The front flap of a slope mower's head is a 3 mm sheet, 1,178 mm wide, that one cylinder swings from a point off its middle. This piece stiffens it from side to side. Datum is the piece's axis at mid-width: hinge cheeks close both ends at 589 mm, and the cylinder's two levers meet the sheet about 150 mm to the left. Three hangers for a row of stone-stopping plates go on the front, at the middle and 574 mm to each side. If the flap is blocked, the cylinder pushes with 4.8 kN at a point 135 mm below the axis. It works among flying grit; 150 a year.

The cylinder both bends the flap and twists it, because it pushes well below the beam. An open angle would resist the twist poorly, so I choose closed box section, 40 × 40 × 4 in S355, sawn square to 1,178 mm to fit between the cheeks.

As a beam on the cheeks alone, 4.8 kN placed 150 mm off the middle gives 1.32 kNm. Over 5.5 cm³ that is 240 MPa. The twist is 4.8 kN × 135 mm = 650 Nm. If one end takes all of it, shear is about 64 MPa, and the two combine to some 265 against 355. The welded sheet helps further.

The flat sides suit the sheet behind and the hangers in front, so no holes are needed. It is coated with the flap.

The part in FreeCAD (millimetres):

```python
"""Flap beam. Its axis is z, which runs to the left from the right end at z = 0; mid-width lies at z = 589."""

import FreeCAD as App
import Part
from FreeCAD import Vector

FLAP_Y = 589
FLAP_BEAM_WALL = 4
PUSH_H = 40


def rounded_bar(w, h, r, length):
    """A bar along z from z = 0, centred on the axis, with its long edges rounded by r."""
    bar = Part.makeBox(w, h, length, Vector(-w / 2, -h / 2, 0))
    return bar.makeFillet(r, [e for e in bar.Edges if abs(e.Length - length) < 1e-6])


w = PUSH_H
h = PUSH_H
wall = FLAP_BEAM_WALL
length = 2 * FLAP_Y

tube = rounded_bar(w, h, 2 * wall, length)
tube = tube.cut(rounded_bar(w - 2 * wall, h - 2 * wall, wall, length))

result = tube
Part.show(result)
```
